When our pool robot slides along a tiled wall, its left flank needs a soft edge that marks neither tile nor hull. That edge is your part.

Measure x outboard from the boat's centreline, y forward, z up from the floor. The hull side is a curved plastic wall 2.5 mm thick, about 227 out at y -100. It offers six 4 mm holes along z 50, at y -185, -125, -65, -12, 60 and 142. A scoop 33 high, centred on z 53, crosses the line; its floor lies less than 1 mm deep at y 24 and 14 mm at y 121, where it ends. A wheel pocket begins at y 172, and the stern corner turns in behind y -205.

Stay within 245 of the centreline, because of the carton. A bump brings 80 N. Sun, chlorine, salt. We need 20,000 a year, fitted by hand without tools.

TPE gives under the bump, and it moulds in one shot with its own fixings. The strip runs from y -201 to 163, short of the wheel pocket and the stern corner. It is 9 mm high and stands about 6 mm proud near y -100, so it reaches some 233 mm from the centreline. Both ends taper over 5.5 mm to a blunt face about 2 mm proud and 3 mm high, so little can catch on them.

Six pegs press into the hull's holes. Each is 3.9 mm thick, with a 4.8 mm barb that starts 3.1 mm in. That clears the 2.5 mm wall by 0.6 mm where the hull runs straight, and the pointed end leads it through. At y 142 the hull slopes so much that the hole's inner edge lies up to 3.4 mm in, so that barb hooks behind the wall round only about two thirds of its rim. On that peg the barb must start 4 mm in, with the peg 0.9 mm longer, to clear the edge by 0.6 mm there too. The material is soft enough for the barbs to be stripped from the mould's core without slides.

Where the scoop crosses the line, a fin about 6 mm high reaches in to its floor. Without it the strip would bridge the hollow and fold in when pushed.

CAD program (CadQuery, mm):

```python
"""Port strip. It is drawn to starboard and mirrored, so outboard is -x in the result."""

import math
from functools import cache
import cadquery as cq

WATERLINES = {
    10: [(0, -206), (60, -206), (160, -205), (186, -203), (198, -193), (209, -167), (208, -132), (208, -41), (202, 42), (188, 122), (180, 155), (174, 172), (169, 180), (165, 185), (160, 188), (150, 193), (57, 201), (0, 201)],
    20: [(0, -228), (60, -228), (164, -228), (184, -229), (204, -219), (217, -182), (215, -132), (214, -41), (207, 42), (195, 127), (185, 166), (177, 187), (172, 194), (165, 199), (158, 203), (147, 207), (58, 215), (0, 215)],
    36: [(0, -239), (60, -239), (165, -239), (180, -239), (210, -228), (222, -193), (224, -131), (225, -41), (218, 42), (207, 130), (195, 178), (183, 202), (172, 214), (163, 220), (152, 223), (140, 227), (59, 235), (0, 235)],
    56: [(0, -242), (60, -242), (163, -243), (177, -243), (213, -231), (224, -195), (229, -130), (231, -41), (225, 42), (217, 132), (201, 181), (188, 207), (172, 220), (159, 228), (145, 231), (133, 235), (60, 241), (0, 243)],
    80: [(0, -244), (61, -244), (157, -243), (175, -242), (205, -228), (220, -195), (225, -130), (227, -41), (223, 43), (212, 132), (198, 181), (181, 209), (164, 224), (151, 235), (138, 238), (124, 243), (62, 250), (0, 251)],
    100: [(0, -246), (64, -244), (138, -242), (159, -241), (187, -225), (206, -193), (209, -130), (210, -41), (206, 43), (195, 132), (180, 180), (166, 209), (154, 226), (145, 238), (135, 244), (119, 248), (63, 254), (0, 258)],
    120: [(0, -246), (66, -244), (125, -242), (148, -242), (176, -223), (186, -188), (190, -131), (190, -41), (187, 42), (178, 131), (167, 179), (154, 208), (145, 227), (138, 241), (131, 247), (112, 252), (64, 260), (0, 263)],
    140: [(0, -245), (64, -244), (133, -240), (156, -230), (172, -219), (186, -181), (190, -132), (190, -40), (186, 42), (178, 131), (170, 180), (163, 213), (157, 231), (142, 240), (127, 248), (111, 255), (65, 263), (0, 266)],
    158: [(0, -243), (64, -242), (135, -239), (158, -228), (173, -216), (186, -178), (190, -133), (190, -40), (185, 42), (179, 132), (176, 180), (173, 216), (169, 236), (147, 239), (124, 249), (109, 257), (65, 265), (0, 267)],
    176: [(0, -240), (65, -240), (130, -237), (154, -229), (173, -214), (185, -175), (188, -133), (188, -40), (183, 42), (177, 132), (167, 181), (161, 215), (155, 232), (138, 239), (124, 246), (107, 253), (65, 261), (0, 264)],
}
DECK_SEAM = [(0, -236, 195), (66, -236, 195), (122, -232, 195), (147, -225, 194.5), (168, -207, 193.5), (177, -168, 192), (180, -132, 191), (181, -40, 190), (179, 43, 190),
             (173, 132, 189), (159, 182, 187.5), (147, 210, 186.5), (139, 225, 186), (130, 234, 185.5), (122, 241, 185.5), (104, 249, 185.5), (65, 256, 185.5), (0, 260, 185.5)]
STRIP_Z, STRIP_H = 50, 9
STRIP_OUT = [(225.5, -201), (231.5, -160), (234, -100), (233, -40), (228.5, 30), (224, 80), (219.5, 122), (210.5, 163)]
STRIP_PEGS = (-185, -125, -65, -12, 60, 142)
SCOOP_END = 121
SCOOP_FLOOR = [(231, -25), (225.5, 10), (219, 45), (211, 78), (203, 105), (197, 128)]


def blend(points, t):
    """The point at t on the uniform cubic B-spline that these points control; t counts points."""
    k = min(max(math.floor(t), 0), len(points) - 2)
    f, b, c = t - k, points[k], points[k + 1]
    a = points[k - 1] if k else [2 * p - q for p, q in zip(b, c)]
    d = points[k + 2] if k + 2 < len(points) else [2 * q - p for p, q in zip(b, c)]
    w = ((1 - f) ** 3, 3 * f**3 - 6 * f * f + 4, -3 * f**3 + 3 * f * f + 3 * f + 1, f**3)
    return tuple((w[0] * p + w[1] * q + w[2] * r + w[3] * s) / 6 for p, q, r, s in zip(a, b, c, d))


def flip(p):
    return (-p[0], *p[1:])


def ring(half, t):
    """The same on a closed curve that is symmetric about x = 0, of which one half is given."""
    last = len(half) - 1
    if not 0 <= t <= last:
        return flip(ring(half, -t if t < 0 else 2 * last - t))
    return blend([flip(half[1]), *half, flip(half[-2])], t + 1)


def steps(a, b, n):
    return [a + (b - a) * k / n for k in range(n + 1)]


@cache
def skin_column(u):
    return [(*ring(line, u), z) for z, line in WATERLINES.items()] + [ring(DECK_SEAM, u)]


def skin(u, v):
    """The outside of the hull: u runs from stern to bow, v from the keel up to the deck."""
    return blend(skin_column(u), v)


def skin_x(y, z):
    """How far the side stands out at that place."""
    u, v = 7.0, 3.0
    for _ in range(60):
        p = skin(u, v)
        u, v = u + (y - p[1]) / 110, v + (z - p[2]) / 28
    return skin(u, v)[0]


def scoop_x(y):
    floor = [blend(SCOOP_FLOOR, t) for t in steps(0, len(SCOOP_FLOOR) - 1, 200)]
    return min(floor, key=lambda p: abs(p[1] - y))[0]


def peg_seat(y):
    """Where a peg of the rub strip enters the side."""
    return min(skin_x(y, STRIP_Z), scoop_x(y)) if 0 < y < SCOOP_END else skin_x(y, STRIP_Z)


def make_starboard_strip():
    edge = [blend(STRIP_OUT, t) for t in steps(0, len(STRIP_OUT) - 1, 400)]
    (_, y0), (_, y1), half = STRIP_OUT[0], STRIP_OUT[-1], STRIP_H / 2

    def section(y, full=1.0):
        low, high = (cq.Vector(skin_x(y, STRIP_Z + s * half * full) + 0.1, y, STRIP_Z + s * half * full) for s in (-1, 1))
        back = (low.x + high.x) / 2
        proud = (min(edge, key=lambda p: abs(p[1] - y))[0] - back) * full
        nose = [cq.Vector(back + proud * a, y, STRIP_Z + half * full * b) for a, b in ((0.8, -0.97), (1.05, -0.7), (1.05, 0.7), (0.8, 0.97))]
        return cq.Wire.assembleEdges([cq.Edge.makeBezier([low, *nose, high]), cq.Edge.makeLine(high, low)])

    ends = ((0, 0.35), (1.2, 0.68), (3, 0.92), (5.5, 1))
    strip = cq.Workplane(obj=cq.Solid.makeLoft([section(y) for y in steps(y0 + 5.5, y1 - 5.5, 16)]))
    for y, way in ((y0, 1), (y1, -1)):
        strip = strip.union(cq.Workplane(obj=cq.Solid.makeLoft([section(y + way * d, full) for d, full in ends], True)))

    # the fin that reaches in to the scoop's floor
    fin = []
    for y in steps(24, SCOOP_END - 1.6, 7):
        inner, outer = scoop_x(y) + 0.1, skin_x(y, STRIP_Z) + 1.2
        corners = [(inner, -2.8), (outer, -3.3), (outer, 3.3), (inner, 2.8)]
        fin.append(cq.Wire.makePolygon([cq.Vector(x, y, STRIP_Z + h) for x, h in corners], close=True))
    strip = strip.union(cq.Workplane(obj=cq.Solid.makeLoft(fin)))

    for y in STRIP_PEGS:  # barbed pegs
        peg = (
            cq.Workplane("XY", origin=(peg_seat(y), y, STRIP_Z))
            .polyline([(1.5, 0), (1.5, 1.95), (-3.1, 1.95), (-3.1, 2.4), (-6.5, 1.4), (-6.5, 0)])
            .close()
            .revolve(360, (0, 0), (1, 0))
        )
        strip = strip.union(peg)
    return strip


result = make_starboard_strip().mirror("YZ")
```
